- Lets a pool owner set, by hand, how much water goes to a cleaner's sweeping tail, from shut to fully open.
- Datum: the axis of the water passage, which the part crosses at a right angle.
- The passage is 7.9 mm along the part's axis and 6.5 mm across it.
- The plastic boss has its face at 13 mm. Its hole is tapped M8 × 1.25 from 10.3 mm to 1.4 mm past the datum, then runs on at 6.8 mm to a flat floor 4.4 mm past it.
- An O-ring, 7.5 × 1.5 mm, sits in a groove just under the face and holds the setting. A slight weep is allowed.
- Pressure 3.5 bar: 18 N outward.
- Chlorinated or salt water, sun. 15,000 a year.

The tip does the metering. At 6.6 mm it slides in the 6.8 mm hole and is just wider than the passage is high, so it closes it like a gate. Shut, it stands on the hole's floor. It is 3.5 mm long before the cone up to the thread, so the thread stays about 1.2 mm short of the tapping's end and can't jam there.

The shank is 21 mm long. When shut, the head is still 3.6 mm off the boss, so the tip is what stops it. The passage is fully open after 8.35 mm, or 6.7 turns, which gives a fine setting. About 2 mm of thread is then still engaged.

The head is 11 mm across and 8.5 mm long, knurled for wet fingers, though drawn plain. The O-ring grips the thread itself, so a little water weeps along it.

It is turned from 316 bar, which resists chlorine and salt, then threaded, knurled and passivated.

The model, in FreeCAD:

```python
"""Tail screw. z runs from the tip's end toward the head; when shut, z = 0 lies 4.4 mm past the axis of the water passage. The O-ring in the boss keeps its setting; the little that weeps along the thread goes into the pool."""

import FreeCAD as App
import Part
from FreeCAD import Vector

VALVE_THREAD = 8
VALVE_PILOT = 6.8
TAIL_SCREW_L, TAIL_SCREW_TIP, TAIL_SCREW_HEAD = 21, 3.5, (11, 8.5)


def outline(points):
    corners = [Vector(x, 0, z) for x, z in points]
    return Part.Face(Part.makePolygon(corners + corners[:1]))


TAIL_SCREW_CHAMFER = 0.7

tip, r, head, end = VALVE_PILOT / 2 - 0.1, VALVE_THREAD / 2, TAIL_SCREW_HEAD[0] / 2, TAIL_SCREW_L + TAIL_SCREW_HEAD[1]
edge = TAIL_SCREW_CHAMFER
screw = outline([(0, 0), (tip - 0.3, 0), (tip, 0.3), (tip, TAIL_SCREW_TIP), (r, TAIL_SCREW_TIP + r - tip), (r, TAIL_SCREW_L),
                 (head - edge, TAIL_SCREW_L), (head, TAIL_SCREW_L + edge), (head, end - edge), (head - edge, end), (0, end)]).revolve(Vector(0, 0, 0), Vector(0, 0, 1), 360)

result = screw
Part.show(result)
```
